Where the robot's telescopic shaft ends above the tool, its carbon tube needs a cardan fork. The tube is 48 mm outside and 44 inside, and ends 43.3 mm above the joint's centre, which is the datum.

The joint's ring is 48 mm wide where the fork straddles it, sweeps a radius of 33 mm, and turns on two 8 mm pins in flanged bushes: 10 mm outside, 7.5 long, with a 1 mm flange. The tool's own fork holds the ring from outside, at right angles to yours: its two cheeks are 66.2 mm apart inside and 88 outside, end in a radius of 10 mm round their pins, and swing toward your part as the shaft leans, by up to 35 degrees at work and 40 while single arms are homed or jogged. With the telescope shut, a guide disc of 42.5 mm comes down out of the tube to about 23 mm above the centre and must find free room. A rubber-lined clamp for 54 mm pipe, 20 mm wide, holds a hose conduit round your part, centred 65 mm up.

It passes up to 8.5 N m at the greatest working lean, and 2.95 kN along the shaft if a controller fault drives the telescope to its end. It stays on the tube for life. 100 a year.

Since the joint is permanent, the tube is bonded into a socket, 48.3 mm in diameter and 35.7 mm deep. Glue covers about π × 48 × 35.7 = 5,380 mm², so 2.95 kN shears it with only 0.55 MPa.

The socket's outside is 54 mm, which gives the pipe clamp a straight seat and leaves a wall of 2.85 mm. Under the tube's end the bore narrows to 44.4 mm. That step seats the tube, yet lets the guide disc pass with 0.95 mm all round.

Toward the pins the body widens to 64 mm. The ears, 50.2 mm apart inside, are then 6.9 mm thick at the pins and hold the bushes in full depth. Radii of 16 mm lead from the ears into the body. The gap between the ears ends 39 mm above the centre. The ring passes 6 mm below that, and the cheeks of the tool's fork, which rise to 44 × sin 40° + 10 × cos 40° = 35.9 mm, pass 3.1 mm below it.

Socket and step are bored in a piece turned from 6061 bar, and the ears are milled afterwards. It is anodised.

The part in CadQuery (millimetres):

```python
"""Foot fork."""

import math
import cadquery as cq

SHOULDER_R, SHOULDER_DROP = 200, 80
ARM, ELBOW_DROP = 331, 24  # along the robot's upper arm, and under its axis
ARM_RAISED = 20
ROD = 795
WRIST_R = 76
UPPER_CARDAN, LOWER_CARDAN = -78, 26  # from the ceiling face, and from the platform


def polar(radius, angle):
    return radius * math.cos(math.radians(angle)), radius * math.sin(math.radians(angle))


def swung(point, angle):
    x, y = point
    c, s = polar(1, angle)
    return x * c - y * s, x * s + y * c


ELBOW = swung((ARM, -ELBOW_DROP), ARM_RAISED)
ROD_LEAN = math.degrees(math.asin((SHOULDER_R + ELBOW[0] - WRIST_R) / ROD))
PLATFORM_Z = ELBOW[1] - SHOULDER_DROP - polar(ROD, ROD_LEAN)[0]
LEAD = 0.5  # lead-in chamfer
GLUE = 0.3
FLOAT = 0.1
CARDAN_BUSH = (8, 10, 7.5, 15)
BUSH_WALL = 1
RING_X = 24
EAR_IN = RING_X + BUSH_WALL + FLOAT
EAR_R = 10
EAR_ROOT = 16
FORK_R = 27
FORK_THROAT = 39
EAR_OUT, FORK_FLARE = 32, (41, 47)  # the body widens toward its ears
HEAD_END = 59
NUT = (35, 50)
NUT_FLANGE = (58, 9)
SHUT_BUFFER = (22, 54, 6)
SLIDE_SHUT = 5
COLLAR_TOP = UPPER_CARDAN - HEAD_END - SLIDE_SHUT - SHUT_BUFFER[2] - NUT_FLANGE[1]  # the seat of the nut's flange
COLLAR_SOCKET = NUT[1] - NUT_FLANGE[1]
TELESCOPE_TUBE, FOOT_SOCKET, FOOT_END, FOOT_WAY = (48, 44), 43, 79, 19
TUBE_TOP = COLLAR_TOP - COLLAR_SOCKET
TUBE_LENGTH = round(TUBE_TOP - PLATFORM_Z - LOWER_CARDAN - FOOT_SOCKET)
TUBE_SEAT = (TELESCOPE_TUBE[0] + GLUE) / 2
FORK_PROFILE = [(0, -EAR_R - 0.5), (EAR_OUT, -EAR_R - 0.5), (EAR_OUT, FORK_FLARE[0]), (FORK_R, FORK_FLARE[1])]
FOOT_SEAT = TUBE_TOP - TUBE_LENGTH - PLATFORM_Z - LOWER_CARDAN
FOOT_PROFILE = [*FORK_PROFILE, (FORK_R, FOOT_END - 1), (FORK_R - 1, FOOT_END),
                (TUBE_SEAT + LEAD, FOOT_END), (TUBE_SEAT, FOOT_END - LEAD), (TUBE_SEAT, FOOT_SEAT),
                (TELESCOPE_TUBE[1] / 2 + 2 * FLOAT, FOOT_SEAT), (TELESCOPE_TUBE[1] / 2 + 2 * FLOAT, FOOT_WAY), (0, FOOT_WAY)]


def turned(points):
    return cq.Workplane("XZ").polyline(points).close().revolve(360, (0, 0, 0), (0, 1, 0))


def ear_outline():
    """An inner fork seen along its pins: the ear, and the body from the throat on."""
    return (
        cq.Workplane("YZ")
        .moveTo(-EAR_R, 0)
        .threePointArc((0, -EAR_R), (EAR_R, 0))
        .lineTo(EAR_R, FORK_THROAT - EAR_ROOT)
        .tangentArcPoint((EAR_R + EAR_ROOT, FORK_THROAT), relative=False)
        .lineTo(1.5 * FORK_R, FORK_THROAT)
        .lineTo(1.5 * FORK_R, FORK_THROAT + FOOT_END)
        .lineTo(-1.5 * FORK_R, FORK_THROAT + FOOT_END)
        .lineTo(-1.5 * FORK_R, FORK_THROAT)
        .lineTo(-EAR_R - EAR_ROOT, FORK_THROAT)
        .tangentArcPoint((-EAR_R, FORK_THROAT - EAR_ROOT), relative=False)
        .close()
    )


throat = (
    cq.Workplane("XY", origin=(0, 0, FORK_THROAT))
    .box(2 * EAR_IN, 3 * FORK_R, FOOT_END, centered=(True, True, False))
    .translate((0, 0, -FOOT_END))
)
pin_bore = cq.Workplane("YZ").circle(CARDAN_BUSH[1] / 2).extrude(1.5 * FORK_R, both=True)

result = (
    turned(FOOT_PROFILE)
    .intersect(ear_outline().extrude(EAR_OUT + 1, both=True))
    .cut(throat)
    .cut(pin_bore)
)
```
